A mower blade has to swing freely on its screw even when the screw is fully tight. Design the piece that makes this possible; we need two a year, one for each blade.

Take the underside of the rotating carrier as datum. The blade is 0.76 mm thick with a 7.2 mm hole, and its lower face runs 4 mm below the datum. An M4 screw comes up from below through a washer 12 mm across and 1 mm thick, then through your part and the carrier, to a lock nut on top. The blade pulls outward with 54 N at 2,600 rpm and swings back when it meets a stone. Wet clippings get everywhere.

The screw must clamp something solid while the blade stays loose, so this is a stepped sleeve that fills the space between carrier and washer. It's 4.1 mm long overall. The lowest 1 mm is 7 mm in diameter and passes through the blade. That leaves the 0.76 mm blade 0.24 mm of play in height and 0.1 mm all round, enough to swing through some dirt.

Above it a 12 mm collar, 3.1 mm long, sets the blade's height. It matches the washer below, so the blade is held flat between two equal faces. The 4.2 mm bore fits the M4 screw closely.

The pull presses on 7 × 0.76 mm, about 10 MPa, which is low for steel. I turn it from 303 stainless bar, drill it and part it off in one go: it machines well and won't rust to the blade. The end has a 0.1 mm chamfer to find the hole.

The model, in CadQuery:

```python
"""Pivot bush."""

import cadquery as cq

CARRIER_Z = 52
BLADE_Z = 48
PIVOT_D, PIVOT_L, PIVOT_BORE, PIVOT_FLANGE, BLADE_PLAY = 7, 1, 4.2, 12, 0.1

PIVOT_END = BLADE_Z - BLADE_PLAY - CARRIER_Z
PIVOT_PROFILE = [(PIVOT_D / 2 - 0.1, PIVOT_END), (PIVOT_D / 2, PIVOT_END + 0.1), (PIVOT_D / 2, PIVOT_END + PIVOT_L), (PIVOT_FLANGE / 2, PIVOT_END + PIVOT_L), (PIVOT_FLANGE / 2, 0)]

# the screw clamps it, and leaves the blade free
bush = (
    cq.Workplane("XZ")
    .polyline([(PIVOT_BORE / 2, PIVOT_END), *PIVOT_PROFILE, (PIVOT_BORE / 2, 0)])
    .close()
    .revolve(360, (0, 0, 0), (0, 1, 0))
)

result = bush
```
